This part links a moving connector to a swinging V-shaped rocker in a microrobot's guide linkage. It has to provide two hinges, with a stiffened coupler between them.

All distances run back from the rocker's upper hinge axis unless stated.
- Coupler plates grip it from 0.275 to 0.575 mm.
- Connector plates grip it from 0.875 to 1.375 mm, parallel to the coupler at rest.
- Ahead of the axis, rocker plates grip it from 0.275 mm. There it forms the V's upper side, sloping down at 22° to meet a lower side that rises at 22° from an axis 0.65 mm below. At the tip the lower side's film, also 0.025 mm thick, folds back on a mid-line radius of 0.04 mm, and its last 0.15 mm is glued under the end of this strip.
- Plates are 1.7 mm wide.
- From rest, the rocker hinge turns up to 40° the way that straightens it and up to 30° the way that bends it further, the connector hinge 16°, at 330 Hz.
- Side load: 0.17 N at a lever of up to 1.4 mm.

Make 160 a year.

Both hinges and the coupler's core can be one strip, so nothing has to be aligned between them. I cut it by laser from 0.025 mm polyimide film, 1.7 mm wide to match the plates.

The rocker hinge has 0.55 mm of free film. It rests bent by 22°, so the 30° that bend it further bring it to 52° at worst, where its surface strain is 0.0125 × 0.91 / 0.55 = 2.1%. The 40° the other way only take it 18° past straight. The connector hinge turns less, so its shorter 0.3 mm is enough: 16° gives about 1.2%. Both stay under the 3% or so where polyimide yields.

From the connector the strip runs straight for 1.1 mm, bends down by 22° over the rocker hinge, and continues straight for 0.45 mm to the fold at the tip of the V. The strip is cut flat and sprung into that bend, as polyimide takes no lasting set from warming. The rocker's lower hinge is a like film bent as far the other way, so the two balance and the linkage stays at rest by itself. Side load bends the strip in its own plane with about 20 MPa. At polyimide's 2.5 GPa that adds 0.8% at the edges of the rocker hinge, 2.9% in all, so the width keeps it just under yield.

The part in FreeCAD (millimetres):

```python
"""Guide drive film, bent as it lies at rest. Its connector end is on the origin; x runs toward the rocker, y up and z along the hinges.
The rocker's upper hinge axis is at x = 1.375."""

import math
import FreeCAD as App
import Part
from FreeCAD import Vector

LINK_WIDTH = 1.7
SHORT_PLATE, MIDDLE_PLATE = 0.3, 0.5  # of the guides
FOLD_RADIUS = 0.04

film = 0.025
crank = 0.65  # from film to film
knee = 0.55  # the film's free length at the crank
wrist = 0.3  # at the connector
lean = 22  # of each flank of the rocker, a V


def polar(length, angle):
    return Vector(length * math.cos(math.radians(angle)), length * math.sin(math.radians(angle)), 0)


def ribbon(course, thickness, start=Vector(0, 0, 0)):
    """The edge view of a bent strip. Its course, on the middle line from start along +x: (length, degrees turned) a stretch."""
    point, heading, sides = start, 0, ([], [])
    first_end = [point + polar(off, 90) for off in (-thickness / 2, thickness / 2)]
    for length, turn in course:
        if turn:
            radius = length / math.radians(turn)
            centre = point + polar(radius, heading + 90)
            end = centre + polar(radius, heading - 90 + turn)
        else:
            end = point + polar(length, heading)
        for side, off in zip(sides, (-thickness / 2, thickness / 2)):
            if turn:
                side.append(Part.Arc(*(centre + polar(radius - off, heading - 90 + turn * k / 2) for k in range(3))).toShape())
            else:
                first = point + polar(off, heading + 90)
                side.append(Part.makeLine(first, first + polar(length, heading)))
        point = end
        heading += turn
    last_end = [point + polar(off, heading + 90) for off in (-thickness / 2, thickness / 2)]
    edges = [*sides[0], Part.makeLine(*last_end), *reversed(sides[1]), Part.makeLine(first_end[1], first_end[0])]
    return Part.Face(Part.Wire(edges))


def lead_in(length, angle):
    """How far before its axis a flexure that is bent by angle begins to curve."""
    return length * math.tan(math.radians(angle) / 2) / math.radians(angle)


def flank():
    """The length of a side of a V, from its flexure to the fold."""
    apex = polar(1, 2 * lean)
    return (polar(crank, lean).x - film - FOLD_RADIUS * (1 + apex.x)) / apex.y


# From the connector through the coupler's two flexures to the rocker.
course = [(MIDDLE_PLATE + wrist + SHORT_PLATE, 0), (knee, -lean), (flank() - lead_in(knee, lean), 0)]

strip = ribbon(course, film, Vector(0, 0, 0)).extrude(Vector(0, 0, LINK_WIDTH))
strip.translate(Vector(0, 0, -LINK_WIDTH / 2))

result = strip
Part.show(result)
```
